Needed: the closure under a mower's control panel, 20,000 a year. It keeps the key board and display dry in rain and hosing.

Zero is the underside of the shell's ledge, at the panel's centre; x forward, z up. The ledge is 166.8 x 122.8 mm outside and 4.6 mm wide. A 2 mm sponge gasket there, 164 x 120 mm outside, corners 14, and 3.2 mm wide, wants squeezing to 1.35. Ten panel posts for 2.9 mm screws, which have bonded sealing washers under their heads, end at z -9.65: x -71, -28, 20 and 68 at y ±50.5, and x 75 at y ±17.

The stop control's well drains at x -56, y ±28. Its underside is at z -1.65, with sponge rings 15/21 mm across, squeezed to 2 mm. Water and a 10 mm post must pass there. A yoke presses up at z -12.65 with 10 N. Its magnets lie under the tray at x -56, y ±8, with their tops at z -14.65, and sink when the stop is pressed; two 6 mm Hall switches, 6 mm long, must sense them from z -10.85. Support the key board at z 1.55, x -15. A cable grommet and a vent each need a 12 mm hole in a 3 mm wall.

Everything here hangs on heights from one ledge, so I mould it in one piece, as a shallow dish of ASA, which stands weather. The rim lies at z -1.35, where it squeezes the gasket by a third. The underside is at -12.65, where the yoke bears. The floor is 3 mm, as grommet and vent need, so its inside meets the ten posts at -9.65. The screws therefore pull plastic onto plastic, and the gasket can't be crushed further. The walls are 2.4 mm with 2° of draft.

Two chimneys, 21 mm outside and 15 mm inside at the top, rise to -3.65 under the sponge rings. Water and the yoke's posts pass through them without entering the dry room.

The switches sit in blind seats with crush ribs. About 1.6 mm of floor stays closed below them, and the magnets work through it, so no seal is needed. Four 3 mm pegs reach up to the key board and back it when a key is pressed.

The model, in FreeCAD:

```python
"""Panel tray. Closes the panel from below.

Drawn in the mower's coordinates: the brief's zero lies at x 45, z 238.15.
"""

import math
import FreeCAD as App
import Part
from FreeCAD import Vector

WALL = 3
PANEL_X, PANEL_L, PANEL_W, PANEL_R, PANEL_Z = 45, 164, 120, 14, 245
SMALL = dict(d=2.9, pilot=2.2, clear=3.3, boss=6.4)
GROMMET_HOLE = 12
HALL_D = 6
HALL_L = 6
PRESS = 0.2
PANEL_T = 2.5
PANEL_SEAL = 1.35
PANEL_UNDER = PANEL_Z - PANEL_T
LEDGE_Z = PANEL_UNDER - PANEL_SEAL - WALL
STOP_X = -11
STOP_WELL_Z = 238.5
STOP_WALL = 2
STOP_POSTS = [(STOP_X, y) for y in (-28, 28)]
DRAIN_D = 15
DRAIN_OD = 21
DRAIN_SEAL = 2
KEY_MAT = 1.2
KEY_ROWS = (22, 38)
KEY_X = sum(KEY_ROWS) / 2
BOARD_T = 1.6
KEY_BOARD_Z = PANEL_UNDER - KEY_MAT - BOARD_T
KEY_PROPS = [(KEY_X, y) for y in (-28, -10, 10, 28)]
TRAY_Z, TRAY_TOP, TRAY_WALL = 225.5, LEDGE_Z - PANEL_SEAL, 2.4
TRAY_SCREWS = [(x, y) for x in (-26, 17, 65, 113) for y in (-50.5, 50.5)] + [(120, y) for y in (-17, 17)]  # the last two stand at the front, where the display's window thins the panel
TRAY_GROMMET, TRAY_VENT = [(62, y) for y in (-36, 36)]
YOKE_TOP = TRAY_Z - 2
STOP_SWITCHES, STOP_SWITCH_Z = [(STOP_X, y) for y in (-8, 8)], YOKE_TOP + 3.8


def tan(degrees):
    return math.tan(math.radians(degrees))


def ring_of(radius, count, turn=0, x=0, y=0):
    angles = [math.radians(turn + 360 * k / count) for k in range(count)]
    return [(x + radius * math.cos(a), y + radius * math.sin(a)) for a in angles]


def put(shape, places):
    """Copies of a shape, one at each place."""
    return [shape.translated(Vector(x, y, 0)) for x, y in places]


def peg(d, root, tip, draft=1):
    """A round post that is d across at its tip and grows towards its root."""
    return Part.makeCone(d / 2 + (tip - root) * tan(draft), d / 2, tip - root, Vector(0, 0, root))


def bore(d, mouth, floor, lead, draft):
    """The room of a hole with a lead-in at its mouth."""
    wall = Part.makeCone(d / 2 - (mouth - floor) * tan(draft), d / 2, mouth - lead - floor, Vector(0, 0, floor))
    return wall.fuse(Part.makeCone(d / 2, d / 2 + lead, lead, Vector(0, 0, mouth - lead)))


def ribbed_seat(d, mouth, floor):
    """The room of a seat that grips by crush ribs, which yield before its wall does."""
    rib = Part.makeCylinder(0.6, mouth - 0.6 - floor, Vector(0, 0, floor))
    room = bore(d + 0.1 + 2 * (mouth - floor) * tan(0.6), mouth, floor, 0.4, 0.6)
    return room.cut(put(rib, ring_of((d - PRESS) / 2 + 0.6, 6 if d > 6 else 3)))


def holes(d, places, z0, z1):
    return put(Part.makeCylinder(d / 2, z1 - z0, Vector(0, 0, z0)), places)


def panel_outline(out, z):
    """The panel's outline at height z, larger by out all round."""
    dx, dy = PANEL_L / 2 - PANEL_R, PANEL_W / 2 - PANEL_R
    corners = [(dx, dy, 0), (-dx, dy, 90), (-dx, -dy, 180), (dx, -dy, 270)]
    arcs = [Part.makeCircle(PANEL_R + out, Vector(PANEL_X + x, y, z), Vector(0, 0, 1), a, a + 90) for x, y, a in corners]
    edges = []
    for arc, following in zip(arcs, arcs[1:] + arcs[:1]):
        start = arc.valueAt(arc.LastParameter)
        end = following.valueAt(following.FirstParameter)
        edges += [arc, Part.LineSegment(start, end).toShape()]
    return Part.Wire(edges)


def panel_slab(out, z0, z1, draft):
    """A block of the panel's outline at z0, smaller on the way to z1 by draft degrees."""
    inset = abs(z1 - z0) * tan(draft)
    return Part.makeLoft([panel_outline(out, z0), panel_outline(out - inset, z1)], True, True)


floor, well = TRAY_Z + WALL, STOP_WELL_Z - STOP_WALL

tray = panel_slab(0, TRAY_TOP, TRAY_Z, 2)
tray = tray.makeFillet(2, [e for e in tray.Edges if abs(e.CenterOfMass.z - TRAY_Z) < 1e-3])
tray = tray.cut(panel_slab(-TRAY_WALL, TRAY_TOP, floor, 2))

posts = put(peg(3, floor, KEY_BOARD_Z), KEY_PROPS)
posts += put(peg(DRAIN_OD, floor, well - DRAIN_SEAL), STOP_POSTS)  # the stop well drains through these, past the dry room
posts += put(peg(HALL_D + 4.5, floor, STOP_SWITCH_Z + HALL_L), STOP_SWITCHES)
tray = tray.multiFuse(posts).removeSplitter()

rooms = put(peg(DRAIN_D, TRAY_Z, well - DRAIN_SEAL), STOP_POSTS)
rooms += put(ribbed_seat(HALL_D, STOP_SWITCH_Z + HALL_L, STOP_SWITCH_Z - 0.2), STOP_SWITCHES)
rooms += holes(SMALL["clear"], TRAY_SCREWS, TRAY_Z, floor)
rooms += holes(GROMMET_HOLE, [TRAY_GROMMET, TRAY_VENT], TRAY_Z, floor)

result = tray.cut(rooms)
Part.show(result)
```
